Two soldered contacts and one end of a rocker's pivot are held by this piece, in a 12 V engine stop switch made 100,000 times a year. With the pivot as datum, the rocker's stub is 3.4 mm in diameter and reaches 2 mm past the piece's inner face; two 4.8 mm bosses with pilots for 2.2 mm screws lie 10.6 mm in front and behind, 11.2 mm below; and a 22.2 mm handlebar passes with its axis 22.2 mm below. The contact studs have 1.5 mm shanks and heads 2.4 mm across and 0.5 mm thick, sit 9.25 mm in front and 5.7 mm below, and 5.35 mm in front and 4.8 mm below, and must stand 0.1 mm proud for a sliding bridge; a thumb can put 50 N on the pivot.

Soldering rules out the common thermoplastics, because a hot stud would sink into them. The piece is moulded phenolic, 1.6 mm thick and flat, with pins in the mould for every hole.

The stub turns in a 3.6 mm hole. Its 50 N over 3.4 × 1.6 mm is 9 MPa of bearing pressure, which phenolic takes easily.

Each stud has a 1.6 mm hole and a seat 2.5 mm across and 0.4 mm deep. That sinks the 0.5 mm head until only 0.1 mm stands out, so the bridge can ride up onto it.

The outline is 26.2 mm wide at the bosses and narrows to 6 mm above the pivot. Its lower edge is cut out round the handlebar with 0.2 mm clearance, and so can lean on the bar when the rocker is pushed hard. The screw holes are 2.4 mm.

The part in FreeCAD (millimetres):

```python
"""Stop board. Its origin is on the pivot, at the inner face; x points to the rear, y up and z away from the rocker."""

import math

import FreeCAD as App
import Part
from FreeCAD import Vector

PLAY = 0.2  # between the board and the handlebar
BAR_D = 22.2  # a 7/8 inch handlebar
STUD_D = 2.4
STUD_H = 0.5
STUD_PROUD = 0.1
STUD_HOLE = 1.6
BOARD_T, STUD_PITCH = 1.6, 4  # the board is phenolic, which soldering doesn't melt
STUD_SINK = STUD_H - STUD_PROUD
PIVOT_R = 22.2
ROCK = 13
STUB_HOLE = 3.6
STOP_BRIDGE = (-8.3, -3.5)  # in the rocker's side
BOARD_HOLE = 2.4
BUFFER, BUFFER_D = (10.6, -11.2), 4.8  # two bosses stop the rocker and carry the board


def rocked(y, z):
    a = math.radians(ROCK)
    return (y * math.cos(a) - z * math.sin(a), y * math.sin(a) + z * math.cos(a))


STOP_STUDS = [rocked(STOP_BRIDGE[0] + side * STUD_PITCH / 2, STOP_BRIDGE[1]) for side in (-1, 1)]


def stop_plate(thickness):
    """The board before its holes and the cut-out for the handlebar."""
    v, w = BUFFER[0] + BUFFER_D / 2 + 0.1, BUFFER[1] - BUFFER_D / 2 - 0.1
    points = [(-v, w), (v, w), (v, -7.5), (3, 3.05), (-3, 3.05), (-v, -0.4), (-v, w)]
    outline = Part.makePolygon([Vector(x, y, 0) for x, y in points])
    plate = Part.Face(outline).extrude(Vector(0, 0, thickness))
    upright = [e for e in plate.Edges if e.BoundBox.ZLength > thickness / 2]
    return plate.makeFillet(0.6, upright)


holes = [
    Part.makeCylinder(STUB_HOLE / 2, BOARD_T),
    Part.makeCylinder(BAR_D / 2 + PLAY, BOARD_T, Vector(0, -PIVOT_R, 0)),
]
for side in (-1, 1):
    holes.append(Part.makeCylinder(BOARD_HOLE / 2, BOARD_T, Vector(side * BUFFER[0], BUFFER[1], 0)))
for x, y in STOP_STUDS:
    holes.append(Part.makeCylinder((STUD_D + 0.1) / 2, STUD_SINK, Vector(x, y, 0)))
    holes.append(Part.makeCylinder(STUD_HOLE / 2, BOARD_T, Vector(x, y, 0)))

board = stop_plate(BOARD_T)
for hole in holes:
    board = board.cut(hole)

result = board.removeSplitter()
Part.show(result)
```
